A toy robot's drive wheel body sits fast on a knurled 2 mm steel axle and carries a soft tyre. The tyre is 9 mm wide with a 24.4 mm bore as moulded, meant to be stretched by 0.6 mm, and has a groove 0.4 deep and 2.6 wide at its mouth round the middle of the bore. From the wheel's middle plane, the gearbox's nearest cap is 5.1 mm away on one side and a fixed boss 4.7 mm away on the other. It passes up to 66 mN m and carries about 4 N on household floors, with dust and hair about; 200,000 a year are wanted.

The stretched tyre sets the rim at 25 mm. A bead 0.4 mm high round its middle drops into the tyre's groove, so side loads in a turn cannot walk the tyre off. Small chamfers at the rim's edges help it on.

The wheel is 9 mm wide, which leaves 0.2 mm to the boss and 0.6 to the gearbox. The hub uses that whole width for its grip. The bore is 1.98 mm, a light press before the knurl cuts in. At 66 N mm the shear on the bore is 66 N over 57 mm², about 1.2 MPa.

ABS is stiff enough and cheap. Rim and web are both about 1.5 mm thick, and the hub is about 4.8 mm across, so the wheel cools evenly. The web lies in the middle plane, where the mould parts, so the hollows on both sides draw straight out without slides.

CAD program (CadQuery, mm):

```python
"""Wheel."""

import cadquery as cq

THIN = 1.5
PRESS = 0.02
LEAD = 0.3
BOSS_D = 4.8
RIM_D = 25
WHEEL_W = 9
AXLE_D = 2
BEAD = 0.4

d = RIM_D
hub_d = BOSS_D
hole_d = AXLE_D - PRESS
edge = LEAD
bead = BEAD

r, w = d / 2, WHEEL_W / 2
half = [
    (hub_d / 2, w),
    (hub_d / 2 + 0.1, THIN / 2),
    (r - THIN - 0.2, THIN / 2),
    (r - THIN - 0.1, w),
    (r - 0.1 - edge, w),
    (r - 0.07, w - edge),
    (r, 1.2),
    (r + bead - 0.02, 0.8),
]
# A hole with a lead-in: a straight seat
bore = [(hole_d / 2, -w), (hole_d / 2, w - LEAD), (hole_d / 2 + LEAD, w)]

result = (
    cq.Workplane("XZ")
    .polyline([*half, (r + bead, 0), *[(x, -z) for x, z in half[::-1]], *bore])
    .close()
    .revolve(360, (0, 0, 0), (0, 1, 0))
)
```
